In each cheek of a robot's wrist, a belt pulley has to drive the wave generator of a flat strain wave reducer. You design the shaft between them.

Zero is the generator's inner face; positive is toward the pulley. The generator runs from 0 to 6 mm, with a 20 mm bore and four M3 threads on a 26 mm circle. One 688 bearing (8 × 16 × 5) lies from −5.5 to −0.5, the other from 12 to 17, with a 0.5 mm shim before it. The first goes on before the unit is closed; the second must slide on later. The pulley has an 8 mm D bore with its flat 3 mm from the axis, rests on the second bearing, and its end washer seats at 22.5 mm. A fixed cover begins at 9.5 mm round the shaft.

Peak torque is 0.8 N m, and the belt pulls with up to 150 N at 21.5 mm. Speed reaches 4,800 rpm, in grease. We make 150 robots a year, so 300 shafts.

All seats must run true at 4,800 rpm, so this is one piece turned from C45 bar with ground journals.

In the middle, a 20 mm spigot centres the generator. Behind it a flange, 34 mm across and 3 mm thick, takes four countersunk M3 screws; it ends at 9 mm, 0.5 mm short of the cover.

The inner journal is 0.006 mm over 8 mm, for a press fit. The outer one is ground to 7.986 to 7.992 mm, so that its bearing surely slides on: a 688's bore may be up to 0.008 mm under size, and could bind on a plain 8 mm. A 10 mm shoulder at 11.5 mm leaves room for the shim.

The outer journal runs on into the pulley, with a flat 1 mm deep that takes the torque. The shaft stops at 22.3 mm, 0.2 mm short of the washer's seat, so the M3 end screw clamps pulley, bearing ring and shim together.

The belt's pull acts 7 mm outside the bearing's middle: 150 × 7 / 50 mm³ = 21 MPa, far below what C45 carries.

CAD program (FreeCAD, mm):

```python
"""Wave shaft, along z toward the pulley. The brief's zero, the generator's inner face, is at z = 34."""

import math
import FreeCAD as App
import Part
from FreeCAD import Vector

PITCH = {3: 0.5, 4: 0.7, 5: 0.8, 6: 1, 8: 1.25, 10: 1.5, 12: 1.75, 16: 2}
CLEARANCE = {3: 3.4, 4: 4.5, 5: 5.5, 6: 6.6, 8: 9, 10: 11, 16: 18}
BEARINGS = {"688": (8, 16, 5), "608": (8, 22, 7), "6801": (12, 21, 5), "6802": (15, 24, 5), "6002": (15, 32, 9), "6803": (17, 26, 5), "6805": (25, 37, 7), "6812": (60, 78, 10)}
FIT = 0.02
JOURNAL_PRESS = 0.003
JOURNAL_SLIDE = 0.0055  # comes off the outer journal's radius: the middle of 7.986 to 7.992 across
LEAD = 0.5  # lead-in chamfer
SHORT = 0.2
FLAT, D_FLAT = 0.5, 1  # depth of a shaft's flat under a set screw, and in a D bore


def circle_of(count, radius, z=0, first=0, x=0):
    """Points evenly round a circle about z."""
    return [polar(radius, first + 360 * k / count, z, x) for k in range(count)]


def polar(radius, angle, z=0, x=0):
    return (x + radius * math.cos(math.radians(angle)), radius * math.sin(math.radians(angle)), z)


def level(points, z):
    return [(p[0], p[1], z) for p in points]


JOURNAL = 8
SHIM = (8.1, 10, 0.5)
WAVE_Y = (34, 40)
WAVE_BORE = 20
WAVE_SCREWS = circle_of(4, 13, first=45)
WAVE_FLANGE = (17, 3)
BELT_FLOOR = 52
INPUT_LIP = 1
PULLEY_SEAT = 56.5  # where the end screw's washer seats in the pulley


def turned(*corners):
    """A solid turned about z, from the corners (r, z) or (r, z, chamfer) of half its section."""
    points = []
    for k, corner in enumerate(corners):
        here = Vector(corner[0], 0, corner[1])
        if len(corner) == 3:
            for n in (corners[k - 1], corners[(k + 1) % len(corners)]):
                way = Vector(n[0], 0, n[1]) - here
                way.normalize()
                points.append(here + way * corner[2])
        else:
            points.append(here)
    section = Part.Face(Part.makePolygon(points + [points[0]]))
    return section.revolve(Vector(0, 0, 0), Vector(0, 0, 1), 360)


def tapped(size, engaged):
    """A blind thread for a screw that goes in so far, with the tap's lead and the drill's point."""
    depth, core = math.ceil(engaged + 1.6 * PITCH[size]), (size - PITCH[size]) / 2
    end = depth + 2 * PITCH[size]
    return turned((0, 0), (size / 2, 0), (size / 2, -depth), (core, -depth), (core, -end), (0, -end - core * math.tan(math.radians(20))))


def countersunk(size, depth):
    hole, rim = CLEARANCE[size] / 2, 1.12 * size
    return turned((0, 0), (rim, 0), (hole, hole - rim), (hole, -depth), (0, -depth))


def cut(shape, hole, points):
    """Cuts that hole at each point of a face that looks up."""
    return shape.cut([hole.translated(Vector(*p)) for p in points])


def shaft_flat(shape, d, z0, z1, depth=FLAT):
    """A flat on a shaft's +x side."""
    return shape.cut(Part.makeBox(depth + 0.1, d, z1 - z0, Vector(d / 2 - depth, -d / 2, z0)))


WAVE_BEARINGS = (WAVE_Y[0] - 0.5 - BEARINGS["688"][2], BELT_FLOOR - INPUT_LIP - BEARINGS["688"][2])

journal, spigot, (flange, t), (inner, outer) = JOURNAL / 2, WAVE_BORE / 2 - FIT, WAVE_FLANGE, WAVE_BEARINGS
(back, face), end = WAVE_Y, PULLEY_SEAT - SHORT
part = turned((0, inner), (journal + JOURNAL_PRESS, inner, LEAD), (journal + JOURNAL_PRESS, back - 0.5), (5, back - 0.5), (5, back), (spigot, back, LEAD), (spigot, face), (flange, face), (flange, face + t),
              (5, face + t), (5, outer - SHIM[2]), (journal - JOURNAL_SLIDE, outer - SHIM[2]), (journal - JOURNAL_SLIDE, end, LEAD), (0, end))
part = cut(part, countersunk(3, t), level(WAVE_SCREWS, face + t))
part = shaft_flat(part, JOURNAL, BELT_FLOOR - INPUT_LIP - SHORT, end, D_FLAT)
part = cut(part, tapped(3, 5), [(0, 0, end)])

result = part
Part.show(result)
```
